Under each foot plate of a walking exoskeleton goes a tread that grips clinic floors and softens the step.

The plate is 280 mm long and 112 mm wide, with half-round ends. From 60 to 220 mm ahead of the heel end both its sides turn up into rims, and there the underside curves away over the outer 9 mm. An aluminium arm carries it from the outer side: 48 mm wide, 9 mm thick, lying flat against the underside, centred 76 mm ahead of the heel end. It runs in from the outer edge to 47 mm past the plate's middle line. Outside the plate it goes on at the same height for 43 mm, then rounds upward. The arm must never touch the floor.

One foot may carry 1,000 N. Floors are smooth and sometimes wet. Left and right plates are mirror images, and I would like to stock one part for both. That makes 120 a year.

The arm fixes the thickness. It hangs 9 mm below the plate, so 10 mm of rubber would keep it only 1 mm off the floor. That is too little: 1 mm of wear would set the arm on the floor, and so would an outward lean of 1.3°, which is 1 mm in the 43 mm outside the plate. The sheet is therefore 12 mm thick. The gap is then 3 mm, and a sole worn down to 11 mm must be renewed. Before its rubber squashes, a new sole keeps the arm off the floor up to a lean of 4.0°, one worn to 11 mm only up to 2.7°. Under load the edge that the foot leans on squashes, and the arm touches sooner. So the gap under the arm must be measured on the first pair, with new soles and 1,000 N on one foot, leaning as far as it does in walking. If 1 mm or less is left, which wear would use up, the sheet must be thicker still.

Cut from plain flat sheet, the sole has no top or bottom, and the left one turned over is the right one. It follows the plate's outline. A notch 50 mm wide lets the arm in with 1 mm on each side. It stops 8 mm short of the inner edge, so the sole stays in one piece for gluing. That bridge and the tread's outer 9 mm along the rims lie under the plate's bends, with nothing flat to be glued to. The hollow there, about 5 cm³ a foot, is filled with elastic polyurethane adhesive when the sole is glued on, and must cure through before anyone stands on it. Without it these edges would stay loose and start to peel.

Seventeen round holes of 22 mm, fifteen ahead of the arm and two behind it, make the tread lighter and softer and give it edges to grip with. They take out about a quarter of the rubber. Some 17,000 mm² remains, about 14,400 mm² of it under flat plate, so 1,000 N presses with only 0.07 MPa.

CAD program (CadQuery, mm):

```python
"""Sole, as it lies under the left foot. The origin is on the plate's middle line, 76 ahead of the heel end and halfway through the rubber; +Y runs to the heel, +X to the outer side."""

import cadquery as cq

DRIVE_X = 238  # with STRUT_Z, from the wearer's middle to the arm's upright; TREAD_X is the plate's middle line from there too
STRUT_Z = 43
STIRRUP_L = 150
STIRRUP_W = 48
STRUT_X = DRIVE_X + STRUT_Z
TREAD_X = 178
TREAD_W = 112
TREAD_YS = (-204, 76)
SOLE_T = 12  # the arm under the plate takes 9, and 3 keep it off the floor
SOLE_CELL = 22

notch_x = STRUT_X - STIRRUP_L - TREAD_X - 1
notch = cq.Workplane("XY", origin=(notch_x, 0, 0)).box(
    TREAD_W - notch_x, STIRRUP_W + 2, 2 * SOLE_T, centered=(False, True, True)
)

cells = [(x, y) for x in (-1.4 * SOLE_CELL, 0, 1.4 * SOLE_CELL) for y in (-158, -128, -98, -68, -40)] + [(k * 0.7 * SOLE_CELL, 46) for k in (-1, 1)]

result = (
    cq.Workplane("XY", origin=(0, sum(TREAD_YS) / 2, 0))
    .slot2D(TREAD_YS[1] - TREAD_YS[0], TREAD_W, 90)
    .extrude(SOLE_T / 2, both=True)
    .cut(notch)
    .faces(">Z")
    .workplane(origin=(0, 0, 0))
    .pushPoints(cells)
    .hole(SOLE_CELL)
)
```
